- Carries the two batteries of a small survey boat and keeps them from sliding.
- Datum: the boat's centreline, the batteries' fore-and-aft middle, and the top of two level aluminium flanges that the tray is fixed to. The flanges run fore and aft, from 165 to 230 mm each side of the centreline.
- Each battery is 172 mm fore and aft, 260 mm across and 210 mm high, weighs 20 kg and has 5 mm corner radii. Their centres lie 135 mm each side of the centreline.
- A 38 mm webbing strap passes over each battery and under the tray, at 135 mm from the centreline.
- Separate plates close the two outboard ends.
- Room: 110 mm aft and 105 mm forward of the datum, 315 mm to each side.
- Slams of 5 g; damp, salty air.
- 20 a year.

Two 20 kg batteries at 5 g press down with about 2 kN, and the tray must bridge 330 mm between the flanges.

I make it from 3 mm 5052-H32, laser-cut, with a 30 mm lip turned up along the front and back edges. It welds to the aluminium flanges. The lips hold the batteries and also carry the load: the bending moment at mid-span is about 29 N m, which gives 19 MPa in the channel. A flat 3 mm sheet of the same width would see 105 MPa.

The tray is 187 mm wide outside and 181 mm between the lips. That leaves 4.5 mm on each side of a battery, so it sits flat and clear of the 4 mm inside bend. The length is 534 mm: two batteries with 10 mm between them, and 2 mm to spare at each end.

The ends stay open for the separate plates, so there are only two parallel bends and no corners to notch.

The model, in CadQuery:

```python
"""Battery tray."""

import cadquery as cq

BEND_R = {3: 4, 4: 5, 5: 7, 6: 9}
COVER_T = 3
TRAY_LIP = 30
BATTERY_SIZE = (172, 260, 210)
BATTERY_Y = 135


def channel(length, width, lip, thickness=COVER_T):
    """A tray along y with a lip turned up at each side; z = 0 is its underside."""
    r = BEND_R[thickness]
    inside = (
        cq.Workplane("XY", origin=(0, 0, thickness))
        .box(length - 2 * thickness, width, lip - thickness, centered=(True, True, False))
        .edges("|Y and <Z")
        .fillet(r)
    )
    return (
        cq.Workplane("XY")
        .box(length, width, lip, centered=(True, True, False))
        .edges("|Y and <Z")
        .fillet(r + thickness)
        .cut(inside)
    )


BATTERY_TRAY = (BATTERY_SIZE[0] + 2 * COVER_T + 9, 2 * BATTERY_Y + BATTERY_SIZE[1] + 4)

result = channel(*BATTERY_TRAY, TRAY_LIP)
```
